A panoramic camera looks out of the top of a robotic lawn mower, all the way round. It needs a clear cover that keeps off rain and twigs and doesn't bend the picture.

All sizes are from the seat's face, on the lens's axis:
- The seat is a round recess, 43 mm wide and 1 mm deep. Its ledge reaches inward to a diameter of 30.4 mm.
- The camera rises through the ledge. It is 30 mm across up to 1.5 mm high, 22 mm across at 3.5, and its tip is at 7.5 mm.
- Keep the whole part below 15 mm, since the mower drives under shrubs.
- Expect branches at 0.5 m/s, a hose's jet, and summer sun.
- The joint at the seat must be watertight.
- 50,000 a year.

A wall that changes in thickness would act as a lens, so inside and outside are spheres about one centre, with radii of 23.9 and 25.5 mm. That gives an even 1.6 mm everywhere the camera looks.

The cap is 42 mm wide, which leaves 0.5 mm of recess all round for adhesive, and 12 mm high. It clears the camera by at least 2.7 mm, the closest place being the edge of its 30 mm barrel. A full half-sphere of this width would stand 21 mm high and catch on shrubs.

At the foot the outside runs straight up for 1 mm, as deep as the recess, so the glued rim is a plain cylinder below the view. The gate sits on that rim too, where its mark does no harm.

I mould it in clear polycarbonate in a polished tool. It scratches sooner than acrylic, but a branch won't crack it. Plain polycarbonate yellows and turns hazy in the sun, which would spoil the picture, so I order a clear UV-stabilised grade for outdoor lenses. It still ages, but far more slowly.

The part in build123d (millimetres):

```python
"""Lens dome, in clear UV-stabilised polycarbonate for outdoor lenses."""

import math
from build123d import *

UP = (0, 0, 1)
DOME_D = 42
DOME_H = 11
CUT, KEEP = Mode.SUBTRACT, Mode.INTERSECT


def slope(angle):
    return math.tan(math.radians(angle))


def rod(at, d, length, axis=UP, draft=0.0):
    """A round post or hole from a point along an axis; it narrows by the draft."""
    plane = Plane(at, z_dir=axis)
    return Solid.make_cone(d / 2, d / 2 - length * slope(draft), length, plane) if draft else Solid.make_cylinder(d / 2, length, plane)


r, t = DOME_D / 2, 1.6
ball = (r * r + DOME_H**2) / (2 * DOME_H)
centre = Plane((0, 0, 1 + DOME_H - ball))
with BuildPart() as dome:
    add(Solid.make_sphere(ball, centre))
    add(Solid.make_sphere(ball - t, centre), mode=CUT)
    add(rod((0, 0, 0), DOME_D, 2 * DOME_H), mode=KEEP)

result = dome.part
```
